A support is wanted to hold a steel cable plate up behind the elbow of a robot arm. It stands on a milled pad, where two M8 threads lie 8 mm ahead of a centre point and 16 mm to either side of it; the pad reaches 34 mm to the left of that point and 26 mm to the right. The plate hangs on a vertical face 32 mm behind that point, by two M10 screws 67 mm above the pad and 36 mm apart. Allow 200 N of cable weight and pull at the plate's clamp, 150 mm to the right. The arm shakes it in every move, and 1,000 are needed a year.

This is a solid block with four holes, so I saw it from 64 × 68 mm bar of 6061-T6 and only mill the holes. That section is not a stock size; 1,000 blocks take some 83 m of it, about a tonne, so it is extruded to order. The load is small: 200 N on 150 mm is 30 N m, or 830 N on each of the two plate screws; with its half of the 200 N, the right one takes 930 N. On that side the block stands out 8 mm beyond the pad, and so tips about an edge 26 mm from the middle: 200 N on 124 mm is 25 N m, which the left foot screw, 42 mm from that edge, holds with 590 N.

The block is 80 mm high at its middle, and its top is sawn at 15°. The foot screws go in from above through 15 mm counterbores that stop 46 mm over the pad, so ordinary M8 × 60 screws reach the pad's threads.

The M10 threads come in from the rear, 19 mm deep, and their drilled holes end 25 mm in. They cross the height of the counterbores. With the foot screws 8 mm ahead of centre, 7.6 mm of metal stays between them; on the centre line the holes would break into each other. The block is painted with the arm.

CAD program (FreeCAD, mm):

```python
"""Cable horn."""

import math
import FreeCAD as App
import Part
from FreeCAD import Vector

PITCHES = {3: 0.5, 4: 0.7, 5: 0.8, 6: 1, 8: 1.25, 10: 1.5, 12: 1.75, 16: 2, 20: 2.5}
CLEAR = {3: 3.4, 4: 4.5, 5: 5.5, 6: 6.6, 8: 9, 10: 11, 12: 13.5, 16: 17.5, 20: 22}
HEADS = {3: 5.5, 4: 7, 5: 8.5, 6: 10, 8: 13, 10: 16, 12: 18, 16: 24, 20: 30}  # ISO 4762
HORN_Z = 207  # height of the plate's screws over the elbow's axis
HORN_FOOT, HORN_SIZE, HORN_SLOPE = 140, (64, 68, 80), 15  # the pad's height over the elbow's axis; the block's length, width and height at its middle; the slope of its top in degrees
HORN_SPOTS, HORN_FOOT_SPOTS = ((-18, 0), (18, 0)), ((8, -16), (8, 16))


def tapped(spot, direction, size, depth, point=140):
    """A tapped hole from the spot into the part. point: the drill's angle."""
    pitch = PITCHES[size]
    core = (size - pitch) / 2
    drilled = depth + 3 * pitch
    thread = Part.makeCylinder(size / 2, depth, spot, direction)
    drill = Part.makeCylinder(core, drilled, spot, direction)
    tip = Part.makeCone(core, 0, core / math.tan(math.radians(point / 2)), spot + direction * drilled, direction)
    return thread.multiFuse([drill, tip]).removeSplitter()


def cleared(spot, direction, size, depth, sunk):
    """A clearance hole for a cap screw whose head bears on the spot's plane."""
    hole = Part.makeCylinder(CLEAR[size] / 2, depth, spot, direction)
    sink = Part.makeCylinder((HEADS[size] + 2) / 2, sunk, spot, direction * -1)
    return hole.fuse(sink)


half, fall = HORN_SIZE[0] / 2, HORN_SIZE[0] / 2 * math.tan(math.radians(HORN_SLOPE))

HORN_CUTS = {
    "foot screws": [cleared(Vector(x, y, 46), Vector(0, 0, -1), 8, 46, 36) for x, y in HORN_FOOT_SPOTS],
    "plate screws": [tapped(Vector(-half, y, HORN_Z - HORN_FOOT - z), Vector(1, 0, 0), 10, 19) for y, z in HORN_SPOTS],
}

corners = [(-half, 0), (half, 0), (half, HORN_SIZE[2] - fall), (-half, HORN_SIZE[2] + fall)]
points = [Vector(x, HORN_SIZE[1] / 2, z) for x, z in corners]
horn = Part.Face(Part.makePolygon(points + points[:1])).extrude(Vector(0, -HORN_SIZE[1], 0))
for cuts in HORN_CUTS.values():
    for cut in cuts:
        horn = horn.cut(cut)

result = horn
Part.show(result)
```
